This spindle carries the flywheel of a string-started toy and drives the cart by lying on its two wheel rims. From the cart's middle plane, the side walls' inner faces are 17 mm out, each wall 0.5 mm thick with an upright slot 1.72 mm wide; the rims, 2 mm wide, are centred at 21.5 mm. A 30 g flywheel with a 2.5 mm bore and a 12 mm hub sits in the middle. A string pulley with a 1.5 mm bore, 4 mm deep with a shallow drill point beyond, starts 25 mm to the left, and its string may jerk with 20 N at 27.6 mm. It turns at up to 5,000 rpm, and the cart may not pass 0.5 m/s. We need 40,000 a year.

The surface of the spindle sets the cart's speed, so its journals must be thin: at 1.52 mm and 5,000 rpm it runs at 0.40 m/s. The jerk then decides the material. Bending at the wall is 20 × 10.6 = 212 N mm, or 615 N/mm², so I use boron steel 23MnB4 hardened to 38 HRC, good for about 1,200.

The blank is cold-headed, which forms flange and journals without waste, and is then hardened and ground.

- A 2.52 mm seat gives the flywheel a press fit of 0.02 mm. The flywheel comes on from the right, over a shank of 2.4 mm diameter that clears its bore, and stops against a 4 mm flange.
- Shoulders at 16.75 mm on both sides leave 0.25 mm of end play to each wall.
- The left journal is also the pulley's press seat.
- Both ends are pointed to start the fits.

The surface stays dry, because it drives by friction.

CAD program (CadQuery, mm):

```python
"""Spindle."""

import math
import cadquery as cq

SIDE_T = 0.5  # thickness of the side walls
PULLEY_BORE = 1.5
FLY_BORE = 2.5
PRESS = 0.02
SPINDLE_D = PULLEY_BORE + PRESS
FLY_SEAT = FLY_BORE + PRESS
REAM_STOCK, DRILL_POINT = 0.15, 0.4
LEAD_IN, POINT_L = 0.3, 0.8  # what a pointed end loses in radius, and over what length
CART_W = 35
INSIDE = CART_W / 2 - SIDE_T
FLY_HUB_L = 12
PULLEY_IN = 25
PULLEY_BORE_L = 4  # the spindle's end stops in the drill's point
SPINDLE_WIRE, SPINDLE_PASS, SPINDLE_FLANGE = 2.7, FLY_BORE - 0.1, (4, 1.4)  # left and right of the flywheel, and its stop
SPINDLE_RIGHT, SEAT_CONE, END_PLAY = 24, 1, 0.25
SPINDLE_LEFT = PULLEY_IN + PULLEY_BORE_L + DRILL_POINT * (1 - (SPINDLE_D - 2 * LEAD_IN) / (PULLEY_BORE - REAM_STOCK))


def turned(profile):
    """A round piece along z, from its radii and heights."""
    return (
        cq.Workplane("XZ")
        .polyline([(0, profile[0][1]), *profile, (0, profile[-1][1])])
        .close()
        .revolve(360, (0, 0, 0), (0, 1, 0))
    )


def point(diameter, end):
    """The pointed end of a shaft, in the order of rising z."""
    corners = [(diameter / 2, end - math.copysign(POINT_L, end)), (diameter / 2 - LEAD_IN, end)]
    return corners if end > 0 else corners[::-1]


def spindle_profile():
    """From the right end to the pulley's. Two shoulders run between the walls, and the flywheel is pressed against a flange."""
    shoulder, hub, (flange_d, flange_l) = INSIDE - END_PLAY, FLY_HUB_L / 2, SPINDLE_FLANGE
    steps = [(SPINDLE_D, -shoulder), (SPINDLE_PASS, -shoulder), (SPINDLE_PASS, -hub - SEAT_CONE), (FLY_SEAT, -hub), (FLY_SEAT, hub), (flange_d, hub),
             (flange_d, hub + flange_l), (SPINDLE_WIRE, hub + flange_l), (SPINDLE_WIRE, shoulder), (SPINDLE_D, shoulder)]
    return [*point(SPINDLE_D, -SPINDLE_RIGHT), *[(diameter / 2, z) for diameter, z in steps], *point(SPINDLE_D, SPINDLE_LEFT)]


result = turned(spindle_profile())
```
